This piece carries the lower end of a cylinder's rear pin in a hollow arm.

Heights run from the cylinder's middle plane toward the arm's lower plate. The cylinder's eye ends at 15 mm. The plate lies from 50 to 56 mm and has a 58.3 mm hole round the pin's axis. The pin is 34.92 mm, hard chromed. A circlip on it has its inner face at 50.8 mm and needs 47 mm of free diameter to go on. The cylinder loads the pin with up to 96 kN, half of it at this end, and swings about 5°. The pin must not turn with it, yet must come out in the depot with hand tools. Mud and water get in. 800 a year.

In the 6 mm plate alone, 48 kN would press on a 35 mm pin with about 230 MPa, so the boss reaches inward from it to 16 mm, 1 mm short of the eye. That gives 34 mm of bore and about 40 MPa, and keeps the pin's free span short.

A 64 mm body stops on the plate's inner face. Its 58 mm neck enters the hole by only 3 mm, which leaves 3 mm of the plate's thickness for a weld. A seat of 50 mm in the end lets the circlip pass over the pin; its floor at 50.5 mm gives 0.3 mm of end play.

A radial M8 thread at 32 mm takes a set screw against the pin. The wall is 14.5 mm, so a 12 mm screw sits below the surface.

It is turned from S355 for the weld, and its bore is finished in line once the arm is welded.

The part in CadQuery (millimetres):

```python
"""Lower boss."""

import cadquery as cq

ARM_Z, PLATE_T = 56, 6
INSIDE_Z = ARM_Z - PLATE_T
REAR_PIN_D = 35
BOSS_D = 64
BOSS_NECK_D = 58
BOSS_TOP = 53
BOSS_SEAT_D, BOSS_SEAT_Z = 50, 50.5  # the circlip needs 47 to pass over the pin
LOCK_THREAD = 8
LOCK_Z = 32
BRACKET_Z = 16


def section(points):
    """Half the section of a turned piece, as (diameter, z)."""
    return cq.Workplane("XZ").polyline([(d / 2, z) for d, z in points]).close()


def boss_section(foot):
    return [(REAR_PIN_D, foot), (BOSS_D - 1, foot), (BOSS_D, foot + 0.5), (BOSS_D, INSIDE_Z), (BOSS_NECK_D, INSIDE_Z), (BOSS_NECK_D, BOSS_TOP - 0.5), (BOSS_NECK_D - 1, BOSS_TOP),
            (BOSS_SEAT_D, BOSS_TOP), (BOSS_SEAT_D, BOSS_SEAT_Z), (REAR_PIN_D + 1, BOSS_SEAT_Z), (REAR_PIN_D, BOSS_SEAT_Z - 0.5)]


boss = section(boss_section(BRACKET_Z)).revolve(360, (0, 0, 0), (0, 1, 0))
lock_hole = cq.Workplane("YZ", origin=(0, 0, LOCK_Z)).circle(LOCK_THREAD / 2).extrude(BOSS_D)

result = boss.cut(lock_hole)
```
